Radio noise leaks through the gap between a power supply's steel case and its bay. This part bridges that gap.

- It sits in a recess 14.5 x 47.5 mm and 1 mm deep, in 1 mm sheet. Datum: the middle of the recess's floor.
- Five pairs of slots go through the floor, each 2.8 mm across and 4.7 mm long. Their centres are 4.7 mm either side of the long centre line and 10 mm apart along it.
- The bay wall slides past across the recess and lies 0 to 1 mm from the case's outer face. Contact is needed over that whole range, at many points.
- It must spring back when the unit is withdrawn, and go in by hand without tools or loose fasteners.
- It carries no load current.
- Two per unit, 40,000 a year.

Contact at a 1 mm gap needs more than 2 mm of height above the recess's floor. Nine separate arches stand 2.07 mm high, so each can follow the wall by itself. They are 4.4 mm wide at 5 mm pitch and joined by a narrow spine along one edge.

The strip is stainless spring steel 301, only 0.05 mm thick. Flattening a 4 mm radius then strains the surface by at most 0.025 / 4 = 0.6%. It is blanked in a progressive die, formed over a mandrel and nickel plated for contact.

Every second arch ends in hooks that pass through the slots and reach 0.8 mm under the sheet. When the wall presses the arches flush, the hooks slide outward by about 0.6 mm and still hold. The other four arches end on the floor. To fit the strip, tilt it into one row of slots and press it into the other.

The model, in FreeCAD:

```python
"""Finger strip. Nine arches on a spine; every second one hooks under the sheet. z = 0 is the recess's floor."""

import math
import FreeCAD as App
import Part
from FreeCAD import Vector

T = 1
FINGERS, FINGER_PITCH, FINGER_W, STRIP_T = 9, 5, 4.4, 0.05
ARCH_HALF, ARCH_APEX, ARCH_R, HOOK_R, HOOK_TIP, SPINE_X = 4.1, 3.75, 4, 0.3, 2.5, 2.95
FINGER_Y = [(k - (FINGERS - 1) / 2) * FINGER_PITCH for k in range(FINGERS)]


def prism(points, y, length):
    """Extrude a closed (x, z) outline from y along +Y."""
    corners = [Vector(px, y, pz) for px, pz in points]
    return Part.Face(Part.makePolygon(corners + corners[:1])).extrude(Vector(0, length, 0))


knee, foot = ARCH_APEX - ARCH_HALF, -T - STRIP_T
end = FINGER_Y[-1] + FINGER_W / 2
strip = prism(
    [(0, ARCH_APEX), (-ARCH_HALF, knee), (-ARCH_HALF, foot), (ARCH_HALF, foot), (ARCH_HALF, knee)],
    -end,
    2 * end,
)
corner_edges = [e for e in strip.Edges if e.BoundBox.YLength > end and e.CenterOfMass.z < 0]
strip = strip.makeFillet(HOOK_R + STRIP_T, corner_edges)
apex_edges = [e for e in strip.Edges if e.CenterOfMass.z > ARCH_APEX - 1e-4]
strip = strip.makeFillet(ARCH_R + STRIP_T, apex_edges).Solids[0]
end_faces = [f for f in strip.Faces if abs(f.CenterOfMass.y) > end - 1e-4]
strip = strip.makeThickness(end_faces, -STRIP_T, 1e-4)
strip = strip.cut(Part.makeBox(2 * HOOK_TIP, 2 * end, -foot, Vector(-HOOK_TIP, -end, foot)))

# the others end on the floor
tip = ARCH_APEX - STRIP_T * math.sqrt(2)
reach = FINGER_PITCH - FINGER_W / 2
for y in FINGER_Y[1::2]:
    strip = strip.cut(
        prism(
            [(-tip, 0), (-2 * tip, tip), (-2 * tip, -tip), (2 * tip, -tip), (2 * tip, tip), (tip, 0)],
            y - reach,
            2 * reach,
        )
    )

gaps = [
    Part.makeBox(
        ARCH_HALF + SPINE_X, FINGER_PITCH - FINGER_W, ARCH_APEX, Vector(-SPINE_X, y + FINGER_W / 2, 0)
    )
    for y in FINGER_Y[:-1]
]

result = strip.cut(gaps).removeSplitter()
Part.show(result)
```
